A sensor bar at the back of a rover hangs on a strap, which a person winds up by hand on a small reel. Design the bracket that carries the reel on the rear end of a frame rail. The rail is 30 mm square with an M8 thread, 20 mm deep, in its centre; that centre is your datum.

The spool lies across the rail, 23 mm behind its end face, centred on it. It is 119.6 mm long and 25.4 mm across. A screw head on it sweeps a radius of 14.4 mm. At its left end a 12 mm journal, 4 mm long, turns in the bracket; it is a loose ring, put in from outside and held by the winding knob. At its right end an M8 screw must clamp the spool against the bracket to hold the setting. A snagged branch may pull the strap down with 200 N. Wet and muddy. 12 a year.

The spool needs a cheek at each end and a base between them, and a folded U gives all three in one piece. It is 3.04 mm 5052 sheet, laser-cut, bent twice and anodised.

Outside it is 126 mm wide, so the cheeks stand 119.9 mm apart and leave the spool 0.3 mm of play. The spool turns freely until the M8 screw draws it against the right cheek. Its journal slides in the left one, so neither cheek has to bend. A stiff block would clamp as well, but it is heavier and has to be milled.

Two bends can miss that width by more than 0.3 mm. So before anodising, try each bracket with its spool and set the cheeks to leave 0.1 to 0.9 mm of play at the axis. The journal is only 0.96 mm longer than the cheek is thick; with more play than that, the knob would meet the left cheek before the spool is clamped.

The left cheek has a 12.2 mm hole for the journal, the right one 8.2 mm for the screw, both 23 mm from the rail. The base's inner face is 20 mm from the axis. The rail's M8 button head stands 4.4 mm high on it, so the sweeping screw head still clears that by about 1 mm. Cheeks 40 mm high and 42 mm deep leave at least 12 mm of metal round the holes. One 9 mm hole in the base takes the rail's screw. The strap's 200 N acts along the 40 mm height, the bracket's stiff direction.

The part in CadQuery (millimetres):

```python
"""Reel bracket. On the right rail's rear end; its cheeks reach along +z."""

import cadquery as cq

bracket_t = 3.04
clear = {3: 3.4, 4: 4.5, 5: 5.5, 6: 6.6, 8: 9}
rail_rear = -390
strap_t = 1.5
strap_y = -401.5
reel_w = 126
reel_h = 40
reel_reach = 42
reel_r = 10
reel_y = strap_y - strap_t - reel_r
reel_ring = (12, 4)

t = bracket_t

# Sheet bent at an inside radius of t
inside = (
    cq.Workplane("XY", origin=(0, 0, t))
    .box(reel_w - 2 * t, reel_h, reel_reach - t, centered=(True, True, False))
    .edges("|Y and <Z")
    .fillet(t)
)
bracket = (
    cq.Workplane("XY")
    .box(reel_w, reel_h, reel_reach, centered=(True, True, False))
    .edges("|Y and <Z")
    .fillet(2 * t)
    .cut(inside)
)

# Mounting hole in the base, then the reel's holes in the left and right cheeks
bracket = (
    bracket
    .copyWorkplane(cq.Workplane("XY"))
    .circle(clear[8] / 2)
    .cutBlind(t)
    .copyWorkplane(cq.Workplane("YZ"))
    .moveTo(0, rail_rear - reel_y)
    .circle((reel_ring[0] + 0.2) / 2)
    .cutBlind(-reel_w / 2)
    .copyWorkplane(cq.Workplane("YZ"))
    .moveTo(0, rail_rear - reel_y)
    .circle(8.2 / 2)
    .cutBlind(reel_w / 2)
)

result = bracket
```
